One rod of a linkage keeps a palletizing robot's load level. It joins a lever at the elbow to an equal lever on the wrist.

- Pin centres 1300 mm apart, axes parallel.
- Each lever ends in an eye 70 mm wide and 124 mm across, with bearings inside. The rod holds the pin on both sides of it.
- Pins need bores of 50 H7, in line, through outer faces 144 mm apart.
- The levers swing 130° against the rod. Behind its eye the elbow's lever widens to 75 mm where it swings in. Keep a space 75 mm wide open to 170 mm from each pin, on the rod's side.
- Force along the rod: 11 kN at rest, 40 kN either way in a crash.
- Wet surroundings, 0 to 55 °C.
- 200 a year.

The levers bring eyes, so the rod gets a fork at each end. The gap is 84 mm, 7 mm clear of each side of the eye and 4.5 mm clear of the wider lever behind it, and the slot runs 205 mm past the pin, so the lever can swing in.

Between the forks the rod only pulls and pushes. A nearly round shank 50 mm across is enough: 40 kN over about 1960 mm² is 20 MPa. Buckling decides the size. As a bar pinned over 1300 mm it would take about 300 kN, more than seven times the crash load.

Forks and shank flow into each other in one ductile iron casting. A welded rod would put seams at the fork roots, where the section changes.

Both forks are faced and bored to matched centres, because an error in the 1300 mm would tilt the load. Everything else stays as cast and is painted.

CAD program (FreeCAD, mm):

```python
"""Front rod."""

import math
import FreeCAD as App
import Part
from FreeCAD import Vector

ARM = 1300
STOCK = 3
EYE_R = 62
FORK_IN = 42
FORK_OUT = 72
FORK_BORE = 50
FLIP = App.Placement(Vector(0, 0, 0), App.Rotation(Vector(1, 0, 0), 180))


def right(x, y, z):
    return App.Placement(Vector(x, y, z), App.Rotation())


def left(x, y, z):
    return right(x, y, z) * FLIP


def lift(z):
    return right(0, 0, z)


def outline(*corners):
    """A face in XZ through corners (x, z) or (x, z, corner radius)."""
    spots = [Vector(c[0], 0, c[1]) for c in corners]
    edges, ends = [], []
    for i, corner in enumerate(corners):
        p = spots[i]
        start = end = p
        if len(corner) == 3:
            r = corner[2]
            a = (spots[i - 1] - p).normalize()
            b = (spots[(i + 1) % len(spots)] - p).normalize()
            angle = a.getAngle(b) / 2
            start = p + a * (r / math.tan(angle))
            end = p + b * (r / math.tan(angle))
            middle = p + (a + b).normalize() * (r / math.sin(angle) - r)
        if ends:
            edges.append(Part.LineSegment(ends[-1][1], start).toShape())
        if len(corner) == 3:
            edges.append(Part.Arc(start, middle, end).toShape())
        ends.append((start, end))
    edges.append(Part.LineSegment(ends[-1][1], ends[0][0]).toShape())
    return Part.Face(Part.Wire(edges))


def turned(*corners, at):
    """Revolves the corners (r, z) about the Z of a place."""
    solid = outline(*corners).revolve(Vector(0, 0, 0), Vector(0, 0, 1), 360)
    return solid.transformed(at.toMatrix())


def rod(d, z0, z1, at):
    return Part.makeCylinder(d / 2, z1 - z0, Vector(0, 0, z0)).transformed(at.toMatrix())


def lead_in(high):
    return 1 if high > 10 else 0.5


def mill(shape, seats):
    for at, d, high, fits in seats:
        r, lead = d / 2, lead_in(high)
        rim = [(r, high - lead), (r + lead, high)] if fits else [(r, high)]
        shape = shape.cut(turned((0, 0), (r, 0), *rim, (0, high), at=at))
    return shape


def spline(points, first, last):
    """A cubic curve through points at even parameters, with the end tangents first and last."""
    n = len(points) - 1
    poles = [points[0], points[0] + first * (1 / 3), *points[1:-1], points[-1] - last * (1 / 3), points[-1]]
    # the poles settle quickly, as each one weighs most at its own point
    for _ in range(40):
        for i in range(1, n):
            a = 1 / 4 if i == 1 else 1 / 6
            b = 1 / 4 if i == n - 1 else 1 / 6
            poles[i + 1] = (points[i] - poles[i] * a - poles[i + 2] * b) * (1 / (1 - a - b))
    curve = Part.BSplineCurve()
    curve.buildFromPolesMultsKnots(poles, [4] + [1] * (n - 1) + [4], [float(k) for k in range(n + 1)], False, 3)
    return curve.toShape()


def section(x, y0, y1, z0, z1, above, below, mid):
    """A cast outline across X, widest at the parting mid and drafted from it; above and below say how full it is (2 an ellipse, 6 nearly square)."""
    y, half, edges = (y0 + y1) / 2, (y1 - y0) / 2, []
    for high, power in ((z1 - mid, above), (z0 - mid, below)):
        lean = min(0.035 * abs(high), 0.6 * half)
        turns = [k * math.pi / 400 for k in range(401)]
        rise = [math.sin(t) ** (2 / power) if 0 < k < 400 else 0 for k, t in enumerate(turns)]
        fine = [Vector(x, y + (half - lean * r) * math.copysign(abs(math.cos(t)) ** (2 / power), math.cos(t)), mid + high * r) for t, r in zip(turns, rise)]
        run = [0]
        for a, b in zip(fine, fine[1:]):
            run.append(run[-1] + (b - a).Length)
        points, i = [fine[0]], 0
        for k in range(1, 12):
            s = run[-1] * k / 12
            while run[i + 1] <= s:
                i += 1
            points.append(fine[i] + (fine[i + 1] - fine[i]) * ((s - run[i]) / (run[i + 1] - run[i])))
        points.append(fine[-1])
        ways = [Vector(0, -lean, way * high).normalize() * (run[-1] / 12) for way in (1, -1)]
        edges.append(spline(points, *ways))
    return Part.Wire(edges)


def even(rows, count):
    """Rows at even steps, on curves through the given ones that never overshoot."""
    steps = [math.hypot(b[0] - a[0], max(abs(v - u) for u, v in zip(a[1:5], b[1:5]))) for a, b in zip(rows, rows[1:])]
    rates = [[(v - u) / h for u, v in zip(a, b)] for a, b, h in zip(rows, rows[1:], steps)]
    slopes = [rates[0], *([2 * p * q / (p + q) if p * q > 0 else 0 for p, q in zip(a, b)] for a, b in zip(rates, rates[1:])), rates[-1]]
    out = []
    for i in range(count):
        s, k = i * sum(steps) / (count - 1), 0
        while k < len(steps) - 1 and s > steps[k]:
            s, k = s - steps[k], k + 1
        t, h = s / steps[k], steps[k]
        out.append([(1 + 2 * t) * (1 - t) ** 2 * a + t * (1 - t) ** 2 * h * p + t * t * (3 - 2 * t) * b + t * t * (t - 1) * h * q
                    for a, b, p, q in zip(rows[k], rows[k + 1], slopes[k], slopes[k + 1])])
    return out


def eye(at, r, half, edge=10):
    return turned((0, -half - STOCK), (r - half / 30, -half - STOCK, edge), (r, 0), (r - half / 30, half + STOCK, edge), (0, half + STOCK), at=at)


FRONT_ROD = [(-10, -55, 55, 69, 6), (90, -50, 50, 69, 5), (190, -38, 38, 60, 4), (290, -29, 29, 34, 3), (400, -26, 26, 26, 2.4), (ARM / 2, -25, 25, 25, 2.2)]
FRONT_FORK = 205
# place, diameter, height, whether it fits a pin
ROD_SEATS = [seat for x in (0, ARM) for side in (right(x, 0, 0), left(x, 0, 0)) for seat in ((side * lift(FORK_OUT), 2 * EYE_R + 6, STOCK, False), (side * lift(FORK_IN - 2), FORK_BORE, FORK_OUT - FORK_IN + 2, True))]


def rod_casting(rows, fork):
    rows = rows + [(ARM - x, *rest) for x, *rest in rows[-2::-1]]
    sections = [section(*row) for row in even([(x, y0, y1, -half, half, n, n, 0) for x, y0, y1, half, n in rows], 31)]
    link = Part.makeLoft(sections, True, False, False, 8)
    for at in (App.Placement(Vector(0, 0, 0), App.Rotation(Vector(0, 0, 1), 180)), right(ARM, 0, 0)):
        link = link.fuse(eye(at, EYE_R, FORK_OUT)).removeSplitter()
        slot = outline((80, -FORK_IN), (80, FORK_IN), (-fork, FORK_IN, FORK_IN - 2), (-fork, -FORK_IN, FORK_IN - 2))
        slot = slot.translated(Vector(0, -100, 0)).extrude(Vector(0, 200, 0))
        link = link.cut(slot.transformed(at.toMatrix()))
        link = link.cut(rod(FORK_BORE - 2 * STOCK, -90, 90, at))
    return link


link = mill(rod_casting(FRONT_ROD, FRONT_FORK), ROD_SEATS)

result = link.removeSplitter()
Part.show(result)
```
